Two of these, 10,000 a year, hold a fan tray to the front of a chassis, one high on the left and one low on the right, and stop it when it is pushed home; with both fastened, a 150 N pull on the tray puts 75 N on each fastening. Take the point where the fastening's axis meets the chassis face as datum: the inner face of the tray's 1 mm side wall lies 8 mm inboard, and two M3 screws come through that wall 6 and 22.5 mm behind the chassis face, 1 mm nearer the tray's mid-height than the axis. Round the piece the wall is cut back to 1.6 mm behind the chassis face. A ferrule with a knurled seat 6.74 across and 1.9 long is pressed in from the front on the axis, and its 7.5 mm shoulder clamps the piece. Inside the tray there is room for 7.3 mm from the axis toward mid-height and, from 1.5 mm behind the chassis face on, 5 mm away from it.

An angle does the job: a plate lies on the chassis face and a leg runs back inside the wall. Turned over, the same piece fits the other side, so one progressive die makes all 10,000.

The steel is HC260LA, 2 mm thick, which gives the 1.9 mm seat its full length in the 6.7 mm hole. The plate is 13 mm high and ends 5.5 mm beyond the axis. The leg is 11.5 mm high, within its room, and has two 4.2 mm holes for clinch nuts.

At 75 N the lever from the axis to the middle of the leg is 9 mm, so the bending moment is at most 675 N·mm. At the first nut's hole the leg has 7.3 mm of width left, and the stress is 675 / (7.3 × 2² / 6) = 139 MPa, or 144 MPa with the straight pull of 75 / (7.3 × 2) = 5 MPa. Across the ferrule's hole the plate has only 13 − 6.7 = 6.3 mm left. If the leg gives and the plate pries on its outer end, the same moment makes 675 / (6.3 × 2² / 6) = 161 MPa there. Plain DC01 may yield from 140 MPa, so a piece made of it might bend for good, with up to 21 MPa too much. HC260LA yields at 240 MPa or more, which leaves at least 79 MPa in hand, and it is still soft enough for the clinch nuts. The pull is still to be tested.

The piece is zinc plated, then powder coated with its earth faces masked.

The part in FreeCAD (millimetres):

```python
"""Ear. As on the left, with its screw at z = 0; turned over, it is the right one.

x = 0 is the tray's middle and y = 0 the plate's front face; the fastening's axis is at x = -102.5 and the chassis face at y = 2.
The steel is HC260LA: DC01 might bend for good across the ferrule's hole.
"""

import FreeCAD as App
import Part
from FreeCAD import Vector

WIDTH = 191
T = 1
R = 1
SIDE = WIDTH / 2
INSIDE = SIDE - T
CLINCH_HOLE = 4.2
EAR_T, EAR_TIP, EAR_IN, EAR_OUT, EAR_R = 2, 108, 7, 6, 1.5  # in and out: from the screw toward mid-height and away
THUMB_X, THUMB_Z = 102.5, 12.8  # from the middle: left high, right low
LEG_L, LEG_OUT, LEG_SCREW_Y, LEG_SCREW_Z = 30, 4.5, (8, 24.5), THUMB_Z - 1  # the ear's leg with two clinch nuts
SEAT_D = 6.7

flat = -INSIDE - R
height = EAR_IN + EAR_OUT

plate = Part.makeBox(EAR_TIP + flat, EAR_T, height, Vector(-EAR_TIP, 0, -EAR_IN))
tip_edges = [
    e for e in plate.Edges
    if abs(e.CenterOfMass.x + EAR_TIP) < 1e-4 and abs(e.CenterOfMass.y - EAR_T / 2) < 1e-4
]
plate = plate.makeFillet(EAR_R, tip_edges)
seat = Part.makeCylinder(SEAT_D / 2, EAR_T, Vector(-THUMB_X, 0, 0), Vector(0, 1, 0))

# A square bend between the plate and the leg
section = Part.Face(Part.makePolygon([
    Vector(flat, 0, -EAR_IN),
    Vector(flat, EAR_T, -EAR_IN),
    Vector(flat, EAR_T, EAR_OUT),
    Vector(flat, 0, EAR_OUT),
    Vector(flat, 0, -EAR_IN),
]))
bend = section.revolve(Vector(flat, R + EAR_T, 0), Vector(0, 0, 1), 90)

outline = Part.makePolygon([
    Vector(-INSIDE, R + EAR_T, -EAR_IN),
    Vector(-INSIDE, LEG_L, -EAR_IN),
    Vector(-INSIDE, LEG_L, LEG_OUT),
    Vector(-INSIDE, R + EAR_T + 0.5, LEG_OUT),
    Vector(-INSIDE, R + EAR_T, EAR_OUT),
    Vector(-INSIDE, R + EAR_T, -EAR_IN),
])
leg = Part.Face(outline).extrude(Vector(EAR_T, 0, 0))
end_edges = [
    e for e in leg.Edges
    if abs(e.CenterOfMass.y - LEG_L) < 1e-4 and abs(e.CenterOfMass.x + INSIDE - EAR_T / 2) < 1e-4
]
leg = leg.makeFillet(EAR_R, end_edges)
for y in LEG_SCREW_Y:
    clinch_hole = Part.makeCylinder(
        CLINCH_HOLE / 2, EAR_T, Vector(-INSIDE, y, LEG_SCREW_Z - THUMB_Z), Vector(1, 0, 0)
    )
    leg = leg.cut(clinch_hole)

result = plate.cut(seat).fuse(bend).fuse(leg).removeSplitter()
Part.show(result)
```
